- Top deck of a small seabed float with one 330 mm glass sphere. Datum: plate centre, underside; x, y in mm.
- The sphere's centre is 148 mm below the datum. Four springs, 16 mm across and 100 N each, press it down from (±24, ±124). If a knock lifts it, it must be caught within 3 mm.
- Four posts at (±104, ±172), in 11.9 mm bushes.
- Hoop feet at (±92, -78), turned ±50°, each with two M8 bolts 56 mm apart and a 10 mm flood hole; the crane pulls 1,400 N, 10° off vertical.
- Foam floats: M8 at (±112, ±228), (0, 100), (0, 165).
- Transducer at (0, -152): three M6 on radius 30 from 90°, six M5 on radius 53 from 30°, and a 22 mm plug. Deck socket: M6 at (-42, -90).
- Two leads with 22 mm plugs pass at (-38, 240) and (0, 240).
- Seawater to 6,000 m. 30 plates a year.

The sphere's crown stands higher than this plate's underside, so the plate needs a hole in the middle anyway, and I let its rim do the catching. A 156 mm hole meets the glass where the sphere is 156 mm wide, √(165² - 78²) = 145.4 mm above its centre. The glass sits 148 mm below the datum, so it can rise 2.6 mm. Its crown then still lies just under the top face, if the plate is 20 mm thick.

Routed HDPE suits that: it won't chip the glass, and it floats. The springs stand in pockets 17 mm wide and 10 mm deep, which keep them in place and leave half the thickness above them.

The outline is 300 x 550 mm with 90 mm corners, enough to reach round the outer float bolts. A window of 110 x 56 mm, rounded to 20 mm, passes the leads. The bushes get 12 mm holes.

The part in build123d (millimetres):

```python
"""Yellow top plate."""

import math
from build123d import *

TROUGH_Y = 157
Y_SONAR_Y = -152
Y_POST_X = 104
Y_POST_Y = 172
O_HOOP_Y = TROUGH_Y
O_HOOP_SPAN = 250
Y_HOOP_Y = -78
Y_HOOP_SPAN = 184
FOOT_HOLES = 56
FLOOD_HOLE = 10
O_FOOT_TURN = 90
Y_FOOT_TURN = 50
SONAR_BOLTS = 30
GUARD_CIRCLE = 53
Y_DECK_SOCKET = (-42, -90)  # behind the transducer, where the glass cannot reach the head of its bolt
PLATE_THICK = 20
SINK_DEPTH = 10
Y_TOP = (300, 550, 90)
FLOAT_BOLTS = (112, 228)
DECK_FLOAT_BOLTS = (100, 165)
PLUG_WINDOW, PLUG_WINDOW_Y = (110, 56, 20), 228
BUSH_HOLE = 12
CUSHION_SEAT_D = 164
CUSHION_SEAT = 6
SEAT_HOLE_D = 142
KEEPER_D = 156
PRESS_SPRING_AT = (24, 124)
PRESS_SEAT_D = 17
PRESS_SEATS = (6, 10)
PLUG_HOLE = 24  # passes a moulded plug
SPHERE_D = 330
CLEAR = {1.6: 1.8, 2: 2.4, 3: 3.4, 4: 4.5, 5: 5.5, 6: 6.6, 8: 9, 10: 11}
SINK_D = {6: 20, 8: 24}  # room for a socket over a flange bolt
UP = (Align.CENTER, Align.CENTER, Align.MIN)


def polar(radius, angle):
    return radius * math.cos(math.radians(angle)), radius * math.sin(math.radians(angle))


def quad(x, y):
    return [(x, y), (-x, y), (-x, -y), (x, -y)]


def ring(radius, count, first=0, y=0):
    return [(a, b + y) for a, b in (polar(radius, first + 360 * k / count) for k in range(count))]


def across(span, y=0):
    return [(span / 2, y), (-span / 2, y)]


def lifted(points, z):
    return [(x, y, z) for x, y in points]


Y_DECK_FLOAT = [(0, y) for y in DECK_FLOAT_BOLTS]
O_FEET = [Location((x, y, 0), O_FOOT_TURN) for x, y in across(O_HOOP_SPAN, O_HOOP_Y)]
Y_FEET = [Location((x, y, 0), math.copysign(Y_FOOT_TURN, x)) for x, y in across(Y_HOOP_SPAN, Y_HOOP_Y)]
O_FOOT_BOLTS, Y_FOOT_BOLTS = ([tuple((foot * Pos(hole)).position)[:2] for foot in feet for hole in across(FOOT_HOLES)] for feet in (O_FEET, Y_FEET))
Y_GUARD_POSTS = ring(GUARD_CIRCLE, 6, 30, Y_SONAR_Y)
Y_SONAR_BOLTS = ring(SONAR_BOLTS, 3, 90, Y_SONAR_Y)


def frame_plate(outline, thick, holes, seats=(), seat_side=1, sunk=(), pockets=(), bowl=None):
    """An HDPE plate. holes lists (diameter, places), and seats take the spheres' cushions on one side.
    Underneath, sunk lists (bolt, hole, places) and pockets (depth, places). bowl is the height of a sphere that lies in it."""
    with BuildPart() as plate:
        with BuildSketch():
            add(outline)
            for d, points in [*holes, (SEAT_HOLE_D, seats), *((d, points) for _, d, points in sunk)]:
                if points:
                    with Locations(points):
                        Circle(d / 2, mode=Mode.SUBTRACT)
        extrude(amount=thick)
        for d, depth, points in [*((SINK_D[m], SINK_DEPTH, points) for m, _, points in sunk), *((PRESS_SEAT_D, *pocket) for pocket in pockets)]:
            with Locations(points):
                Cylinder(d / 2, depth, align=UP, mode=Mode.SUBTRACT)
        if seats:
            with Locations(lifted(seats, thick if seat_side > 0 else 0)):
                Cylinder(CUSHION_SEAT_D / 2, 2 * CUSHION_SEAT, mode=Mode.SUBTRACT)
        if bowl:
            with Locations((0, 0, bowl)):
                Sphere(SPHERE_D / 2, mode=Mode.SUBTRACT)
    return plate.part


def yellow_top():
    """The rim of its large hole catches the sphere if a knock lifts that off its seat."""
    with BuildSketch() as plan:
        RectangleRounded(*Y_TOP)
        with Locations((0, PLUG_WINDOW_Y)):
            RectangleRounded(*PLUG_WINDOW, mode=Mode.SUBTRACT)
    return dict(outline=plan.sketch, thick=PLATE_THICK, pockets=[(PRESS_SEATS[1], quad(*PRESS_SPRING_AT))],
                holes=[(BUSH_HOLE, quad(Y_POST_X, Y_POST_Y)), (FLOOD_HOLE, across(Y_HOOP_SPAN, Y_HOOP_Y)), (CLEAR[8], Y_FOOT_BOLTS + quad(*FLOAT_BOLTS) + Y_DECK_FLOAT),
                       (CLEAR[6], Y_SONAR_BOLTS + [Y_DECK_SOCKET]), (CLEAR[5], Y_GUARD_POSTS), (PLUG_HOLE, [(0, Y_SONAR_Y)]), (KEEPER_D, [(0, 0)])])


result = frame_plate(**yellow_top())
```
